- Job: the floor under battery and speed controller in a model submarine's dry tube. It should also add at least 80 g as low as it can, to keep the boat upright.
- Tube: 70 mm bore. Heights are measured from its axis.
- Two frames, 4 mm thick and 128 mm apart, each with a slot 12.3 wide and 3.3 high, centred 28.5 mm below the axis. The front frame's slot is open above, into the 35 mm wide opening for the battery, so the plate is glued there.
- Battery: 34 mm wide, 125 g; it slides over the floor from the bow at every charge and must not be cut.
- Speed controller: 32 x 18 mm, taped down at the aft end. It runs at 5 A and needs somewhere to put its heat.
- 20 a year, dry.

The weight has to be paid for anyway, so the floor itself is ballast. At the 3 mm that the slots allow, a plate of 128 x 28 mm with its tabs holds 11.0 cm³: 88 g in stainless steel, but only 30 g in aluminium. Steel conducts less well, yet it still spreads the controller's heat over a far larger face than its own.

The width comes from the tube. The plate's underside lies 30 mm below the axis, where the bore is 36 mm wide; at 28 mm the corners stay nearly 2 mm clear of it. The battery overhangs by 3 mm on each side, which does no harm.

A tab 12 mm wide at each end enters the frames by 3.5 mm, just short of their far faces. The outline is laser-cut, and the plate is then tumbled, because a sharp edge under a soft lithium pack is the one real danger here.

CAD program (build123d, mm):

```python
"""Keel plate. Inner ballast, floor of the battery and heat sink of the speed controller.

Its underside is at z = 0, 30 mm below the tube's axis; x runs to the bow from the aft frame's inner face.
"""

from build123d import *

SHEET_T = 4
CHASSIS_L = 128
KEEL_PLATE_W = 28
KEEL_PLATE_T = 3
KEEL_TAB_W = 12


def keel_plate_outline():
    with BuildSketch() as outline:
        with Locations((CHASSIS_L / 2, 0)):
            Rectangle(CHASSIS_L, KEEL_PLATE_W)
            Rectangle(CHASSIS_L + 2 * SHEET_T - 1, KEEL_TAB_W)
    return outline.sketch


with BuildPart() as plate:
    extrude(keel_plate_outline(), KEEL_PLATE_T)

result = plate.part
```
